This is the front right leg of a gold walking toy stag, swung 14.5° each way by a post that also circles on a 3 mm radius within a 15.7 mm window in the flank, which the leg must hide. Measured outward from the flat flank, the post carries a key from 3.1 to 6.9 mm, 8.4 mm round with two flats 4.8 mm apart at its root and tapering 1° a side, and a pilot hole for a 2.3 × 8 mm tapping screw with a 5.9 mm washer head; with the key's long axis upright the sole should stand about 63 mm below it. A child may load the leg with 70 N along its length, the drive pushes the hoof with up to 4 N, paint isn't available, and 200,000 are made a year.

To hide the window at every crank position, the thigh must reach 7.85 + 3 = 10.9 mm from the screw. It is about 25 mm across there.

The leg is injection moulded in ABS with gold in the resin. It is a shell with a 1.7 mm wall, open toward the flank, so it leaves the mould sideways without slides. One rib runs from thigh to hoof, 1.1 mm thick at its free edge, and ties the hub to the sole.

The hub is 11.4 mm across. Its socket has 0.1 mm of play on the key, so the flats take the drive and the screw only holds the leg on. The screw head sinks into a 6.6 mm well and bears on a floor 1.4 mm thick.

The open face stands 1.1 mm off the flank at the screw and 0.65 mm at the top of the thigh. It slopes away toward the hoof, so the leg swings without rubbing.

The part in build123d (millimetres):

```python
"""Front right leg, drawn about its screw as a left one and mirrored at the end: X toward the tail, Y up.

Z runs from the toy's middle plane, so the flat flank is at 19.5, and at -19.5 once mirrored.
The key's long axis is drawn with its top turned 12.2 degrees toward the tail.
"""

import math
from bisect import bisect
from functools import cache
from itertools import accumulate
from build123d import *

LEFT = 1
DRAFT = 0.7  # of bosses, ribs and pockets
SEAM_DRAFT = 2  # of sculpted faces at their parting
PLAY = 0.1  # round a piece that lies in a pocket
RUN = 0.2  # in moulded pivots, and between moving faces
LEAD_IN = 0.4
FLAT_Z = 19.5  # floor of the leg recesses
CLEAR = 2.5
FRONT_LEG = [
    (0.3, 15),
    (-6.7, 13, 7, 13, 5.5),
    (-10.7, 9, 11.2, 9, 8.2),
    (-12.3, 3.5, 13.1, 3.5, 9.3),  # thigh
    (-11.8, -2.5, 12.7, -2.5, 9.3),
    (-9.7, -9, 10.1, -9, 8.6),
    (-8.7, -16, 5.8, -16, 7.4),
    (-9.4, -22.5, 2, -22.5, 6.2),
    (-11.2, -29, 0.1, -30, 6.2),  # knee
    (-11.6, -34, -1.6, -35, 5.7),
    (-11.9, -39.5, -4.1, -40.5, 4.8),
    (-13.3, -45, -4.8, -46.5, 5.1),
    (-14.7, -49.3, -5.1, -51, 5.5),  # fetlock
    (-13.4, -53, -7.5, -54, 3.7),
    (-10.6, -54.7),
]
FRONT_HOOF = [
    (-21.5, -59.5),
    (-20.5, -61.2, -20.4, -56.5, 3.8, 2.8, 2, 0.38),
    (-17.5, -61.8, -16.8, -51.7, 7, 4, 1.9, 0.28),
    (-13.5, -62, -12.5, -48.5, 8, 4.5, 1.9, 0.25),
    (-9.5, -61.9, -8.3, -50, 7.2, 4, 2.1, 0.28),
    (-6.9, -61.1, -6.4, -52.7, 4.2, 3, 2.2, 0.38),
    (-6, -57.5),
]
FRONT_RIB = [(0.3, 14.5), (0, -8), (-4, -24), (-8, -41), (-12.7, -61.3)]
FRONT_FOLDS = [(-1, 1.6, (4.2, 13), (7.2, 7.4), (9.7, 0)), (0.3, 1.1, (2.4, 12.5), (5.1, 6.6), (7.8, 0.4))]  # dimple
REAR_LEG = [
    (-3.5, 18.3),
    (-10.5, 16.3, 3.5, 17.3, 5.3),
    (-15.2, 11, 8, 13.2, 8.2),
    (-17.1, 5, 10.6, 6.5, 9.3),  # thigh
    (-15.3, -1.5, 11.4, -1, 9.3),
    (-10.3, -7.5, 12.5, -7, 8.8),
    (-2.5, -13.7, 15.5, -12, 7.6),
    (4, -19.3, 19.3, -16.7, 6.9),  # hock
    (8, -24, 20.2, -22, 6.3),
    (11.4, -31.5, 20, -30.3, 5.2),
    (12.8, -39, 21.7, -37.3, 5.2),
    (13.6, -45, 23.3, -43.5, 5.6),  # fetlock
    (15, -48.7, 22.4, -48, 4.5),
    (19, -51),
]
REAR_HOOF = [
    (11.9, -59.2),
    (12.8, -61.3, 12.9, -55, 3.9, 2.8, 2, 0.32),
    (15.5, -62, 15.6, -49.6, 7.2, 4.2, 1.9, 0.22),
    (19.2, -61.2, 19.2, -46.8, 8.5, 5, 1.9, 0.18),
    (22.9, -59, 23, -49, 7.9, 4.5, 1.9, 0.2),  # the heel rises, so that the sole rolls
    (25.9, -57, 25.6, -52.3, 4.8, 3, 2, 0.35),
    (26.8, -55.4),
]
REAR_RIB = [(-3.5, 17.7), (0, 0), (12.5, -19), (16.2, -33), (19.3, -60.2)]
REAR_FOLDS, REAR_HOOF_FOLDS = [(0.9, 1.6, (11.5, -12), (15.3, -17.3), (17.6, -24))], [(-0.35, 1, (13.5, -59), (19.1, -55.8), (25.5, -54.6))]  # point of the hock; crease
LEG_WALL, LEG_RIB = 1.7, (1.1, 1.5)
FRONT_FACE, REAR_FACE = (20.6, 0, -0.03), (21.2, 0, -0.06)  # open faces: Z at the screw, slope along X and Y
LEG_BORE = 6.6
LEG_LIP = 0.6
LEG_SCREW_Z = 27.8
LEG_HUB, KEY_Z, KEY_END, KEY_D, KEY_WIDE = 11.4, 22.6, 26.4, 8.4, 4.8  # two flats drive each leg
CRANK_AT, THROW, CRANK_TURN = (-31.5, 63), 3, 200
GUIDE = 12
HIP_AT = (34.5, 62)
LEVER = 10.5
LINK = 65.2


def polar(at, radius, angle):
    return at[0] + radius * math.cos(math.radians(angle)), at[1] + radius * math.sin(math.radians(angle))


def bearing(a, b):
    return math.degrees(math.atan2(b[1] - a[1], b[0] - a[0]))


def crank_pin(side, turn=0):
    return polar(CRANK_AT, THROW * side, CRANK_TURN + turn)


def shoulder_turn(side, turn=0):
    """The turn of a front leg's post: its key points from the crank pin to a fixed peg 12 mm above the crankshaft."""
    return bearing(crank_pin(side, turn), GUIDE_AT) - 90


def hip_turn(side, turn=0):
    """The turn of a rear leg's post: a link from the crank pin swings it by a lever."""
    pin = crank_pin(side, turn)
    span = math.dist(HIP_AT, pin)
    return bearing(HIP_AT, pin) % 360 - math.degrees(math.acos((span**2 + LEVER**2 - LINK**2) / (2 * span * LEVER))) - 90


GUIDE_AT = (CRANK_AT[0], CRANK_AT[1] + GUIDE)


def stations(form, count, blunt, closer=()):
    """Even stations along a form, with closer ones at its ends, on one smooth closed curve through its rows and round both tips."""
    rows = [(*r, *(2, 2, 0.5)[len(r) - 5 :]) for r in form[1:-1]]
    first, last = ((*tip, *tip, 0, *near[5:]) for tip, near in ((form[0], rows[0]), (form[-1], rows[-1])))
    loop = [first, *rows, last, *((*r[2:4], *r[:2], -r[4], *r[5:]) for r in rows[::-1])]
    pairs = list(zip(loop, loop[1:] + loop[:1]))
    steps = [math.dist(a[:4], b[:4]) / math.sqrt(2) for a, b in pairs]
    rates = [[(v - u) / h for u, v in zip(a, b)] for (a, b), h in zip(pairs, steps)]
    slopes = rates[:]
    for _ in range(20):
        for k, (g, h) in enumerate(zip(steps[-1:] + steps, steps)):
            slopes[k] = [(3 * (h * p + g * q) - h * a - g * b) / (2 * (g + h)) for p, q, a, b in zip(rates[k - 1], rates[k], slopes[k - 1], slopes[(k + 1) % len(loop)])]
    run, out = [0, *accumulate(steps[: len(rows) + 1])], []
    for i in sorted([*range(count), *closer, *(count - 1 - c for c in closer)]):
        s = blunt[0] + (run[-1] - sum(blunt)) * i / (count - 1)
        k = bisect(run, s) - 1
        h, t = steps[k], (s - run[k]) / steps[k]
        out.append([(1 + 2 * t) * (1 - t) ** 2 * a + t * (1 - t) ** 2 * h * p + t * t * (3 - 2 * t) * b + t * t * (t - 1) * h * q for a, b, p, q in zip(*pairs[k], slopes[k], slopes[k + 1])])
    return out


def arch(row, count, fine=480):
    """Points at even steps over the superellipse that stands on a row's chord."""
    xa, ya, xb, yb, high, full_a, full_b, crest = row
    curve = []
    for k in range(fine + 1):
        c, s = math.cos(k * math.pi / fine), math.sin(k % fine * math.pi / fine)
        n, reach = (full_a, crest) if c > 0 else (full_b, 1 - crest)
        r = (abs(c) ** n + s**n) ** (-1 / n)
        t = crest - c * r * reach
        curve.append((xa + (xb - xa) * t, ya + (yb - ya) * t, high * s * r))
    run = [0, *accumulate(map(math.dist, curve, curve[1:]))]
    spots = [(min(bisect(run, s := run[-1] * k / count), fine) - 1, s) for k in range(count + 1)]
    return [Vector(*(u + (v - u) * (s - run[i]) / (run[i + 1] - run[i]) for u, v in zip(curve[i], curve[i + 1]))) for i, s in spots]


def relief(spot, folds, fine=80):
    """How far the folds lift the skin at a spot; each fades toward its ends."""
    lift = 0
    for depth, width, *bow in folds:
        if math.dist(spot, bow[1]) < 0.6 * math.dist(bow[0], bow[2]):
            off, t = min((math.dist(spot, [(1 - t) * (1 - 2 * t) * a + 4 * t * (1 - t) * m + t * (2 * t - 1) * b for a, m, b in zip(*bow)]), t) for t in (k / fine for k in range(fine + 1)))
            lift += depth * math.exp(-((off / width) ** 2)) * 4 * t * (1 - t)
    return lift


def onto(face, p, way=1):
    """A point at its height over a sloping face (Z at the origin, slope along X, slope along Y)."""
    return Vector(p.X, p.Y, face[0] + face[1] * p.X + face[2] * p.Y + way * p.Z)


def face_plane(face):
    return Plane((0, 0, face[0]), z_dir=(-face[1], -face[2], 1))


def sculpt(form, grid, wall=0, past=0, folds=(), face=(0, 0, 0), way=1, blunt=(0.6, 0.6)):
    """A smooth half body that stands on a face and leaves its mould along Z. With wall it is the room inside, and runs past that face."""
    net = [arch(row, grid[1]) for row in stations(form, grid[0], blunt, () if wall else (0.1, 0.4))]
    lean, up, sections = math.tan(math.radians(SEAM_DRAFT)), Vector(0, 0, 1), []
    for i, row in enumerate(net):
        before, after, points, ways = net[max(i - 1, 0)], net[min(i + 1, len(net) - 1)], [], []
        for j, p in enumerate(row):
            rim = j in (0, grid[1])
            out = (after[j] - before[j]).cross(up if rim else row[j + 1] - row[j - 1]).normalized()
            out *= math.copysign(1, out.dot(p - (row[0] + row[-1]) / 2))
            q = p - out * wall - Vector(out.X, out.Y) * lean * p.Z
            points.append(Vector(q.X, q.Y, -past if rim else q.Z + relief((p.X, p.Y), folds) * math.sqrt(max(out.Z, 0))))
            ways += [up - out * lean] * rim
        if i in (0, len(net) - 1):  # a tip ends in a small flat
            chord, ways = (points[-1] - points[0]).normalized(), [up, up]
            points = [points[0] + chord * (p - points[0]).dot(chord) + up * (p.Z + past) for p in points]
        ways = [ways[0] * (points[1] - points[0]).length, ways[1] * -(points[-1] - points[-2]).length]
        sections.append(Wire([Edge.make_spline([onto(face, p, way) for p in points], [onto((0, *face[1:]), v, way) for v in ways], parameters=list(range(len(points))), scale=False)]))
    skin = Shell.make_loft(sections).face()
    edges = skin.edges().sort_by(SortBy.LENGTH)
    chords = [Edge.make_line(end @ 0, end @ 1) for end in edges[:2]]
    return Solid(Shell([skin, Face(Wire([*edges[2:], *chords])), *(Face(Wire(pair)) for pair in zip(edges, chords))]))


def slant(z0, z1, draft=DRAFT):
    return abs(z1 - z0) * math.tan(math.radians(draft))


def post(at, d, z0, z1, draft=DRAFT):
    base = Plane((*at, z0), z_dir=(0, 0, z1 - z0))
    return Solid.make_cone(d / 2, d / 2 + slant(z0, z1, draft), abs(z1 - z0), base) if draft else Solid.make_cylinder(d / 2, abs(z1 - z0), base)


def prism(outline, z0, z1, draft=DRAFT):
    return Solid.extrude_taper(Pos(0, 0, z0) * outline.face(), (0, 0, z1 - z0), -draft)


def lips(part, spots, d):
    """The edges where holes of about d break through a sculpted skin."""
    curves = part.edges().filter_by(GeomType.BSPLINE)
    return [edge for edge in curves if any(all(math.dist(tuple(edge @ t)[:2], at) < d for t in (0, 0.3, 0.6)) for at in spots)]


LEGS = {
    "front": (FRONT_LEG, FRONT_HOOF, FRONT_RIB, (FRONT_FOLDS, ()), FRONT_FACE, shoulder_turn(LEFT)),
    "rear": (REAR_LEG, REAR_HOOF, REAR_RIB, (REAR_FOLDS, REAR_HOOF_FOLDS), REAR_FACE, hip_turn(LEFT)),
}


def key_outline(play=0, turn=0):
    with BuildSketch() as key:
        Circle((KEY_D + play) / 2)
        Rectangle(KEY_WIDE + play, 2 * KEY_D, rotation=turn, mode=Mode.INTERSECT)
    return key.sketch


@cache
def leg_outside(which):
    form, hoof, _, folds, face, _ = LEGS[which]
    with BuildPart() as leg:
        add(sculpt(form, (60, 32), folds=folds[0], face=face))
        add(post((0, 0), LEG_BORE, LEG_SCREW_Z, LEG_SCREW_Z + 4, 3), mode=Mode.SUBTRACT)
        fillet(lips(leg.part, [(0, 0)], LEG_BORE), LEG_LIP)
        add(sculpt(hoof, (22, 24), folds=folds[1], face=face))
    return leg.part


@cache
def leg_room(which):
    """The open inside of a leg, less its rib and its keyed hub."""
    form, hoof, line, folds, face, turn = LEGS[which]
    with BuildPart() as ribbing:
        edge = lambda thick, z: Wire.make_polygon([(x - thick / 2, y, z) for x, y in line] + [(x + thick / 2, y, z) for x, y in line[::-1]])
        add(Solid.make_loft([edge(LEG_RIB[0], FLAT_Z), edge(LEG_RIB[1], LEG_SCREW_Z + 5)], ruled=True))
        split(bisect_by=face_plane(face).offset(0.4))
        add(post((0, 0), LEG_HUB + 1.4, KEY_Z + RUN, FLAT_Z - 1, 2), mode=Mode.SUBTRACT)  # keeps the rib clear of the post
        add(post((0, 0), LEG_HUB, KEY_Z + RUN, LEG_SCREW_Z + 5))
        add(prism(key_outline(PLAY, turn), KEY_Z, KEY_END, -1), mode=Mode.SUBTRACT)
        add(prism(key_outline(PLAY + 2 * LEAD_IN, turn), KEY_Z + RUN, KEY_Z + RUN + 2 * LEAD_IN, -45), mode=Mode.SUBTRACT)
        add(post((0, 0), CLEAR, KEY_END, LEG_SCREW_Z, 0), mode=Mode.SUBTRACT)
    with BuildPart() as room:
        add(sculpt(form, (40, 14), LEG_WALL, past=0.4, folds=folds[0][:1], face=face, blunt=(1.5, 1.5)))
        add(sculpt(hoof, (16, 8), LEG_WALL, past=0.6, face=face, blunt=(2, 2)))
        add(ribbing.part, mode=Mode.SUBTRACT)
    return room.part


@cache
def make_leg(which):
    with BuildPart() as leg:
        add(leg_outside(which))
        add(leg_room(which), mode=Mode.SUBTRACT)
    return leg.part


result = make_leg('front').mirror(Plane.XY)
```
